A wheeled indoor robot has a plastic front cover whose inward lip must be held at a fixed height above the steel chassis plate. We need the upright that does this at four places, 800 a year. Taking the plate's top as zero, the lip's underside lies at 136 mm. The plate is 4 mm thick. The lip is 3 mm thick, with a 2 mm plastic liner on top of it, and all three have 5.5 mm holes on the upright's axis for M5 x 12 screws. A shoe or a suitcase may push the cover sideways with 100 N, and in the worst case one upright takes all of it.

The length is given: 136 mm from face to face, and it sets the height of the cover's lip. A round spacer from 12 mm aluminium bar does the job, faced and tapped M5 at both ends, so it has no top or bottom to mix up.

With 100 N at its upper end the root sees 100 x 136 = 13,600 N mm. The 12 mm section with its 5 mm hole has a modulus of about 164 mm³, which gives 83 MPa, well within 6061-T6.

The threads are 15 mm deep. The lower screw reaches 12 - 4 = 8 mm into the stay and the upper one 12 - 5 = 7 mm, so neither bottoms. A 0.5 mm chamfer takes the burr off both outer edges, so that the faces sit flat on plate and lip.

CAD program (CadQuery, mm):

```python
"""Cover stay."""

import cadquery as cq

LEAD_IN = 0.5  # chamfer on both outer edges
BAND_Z = 243
LOWER_WALL = 3
PLATE_Z = 100
PLATE_T = 4
PLATE_TOP = PLATE_Z + PLATE_T
STAY_D = 12

d = STAY_D
length = BAND_Z - LOWER_WALL - PLATE_TOP
thread = 5

result = (
    cq.Workplane("XY")
    .circle(d / 2)
    .extrude(length)
    .faces("<Z or >Z")
    .edges()
    .chamfer(LEAD_IN)
    .cut(cq.Workplane("XY").circle(thread / 2).extrude(3 * thread))
    .cut(cq.Workplane("XY", origin=(0, 0, length - 3 * thread)).circle(thread / 2).extrude(3 * thread))
)
```
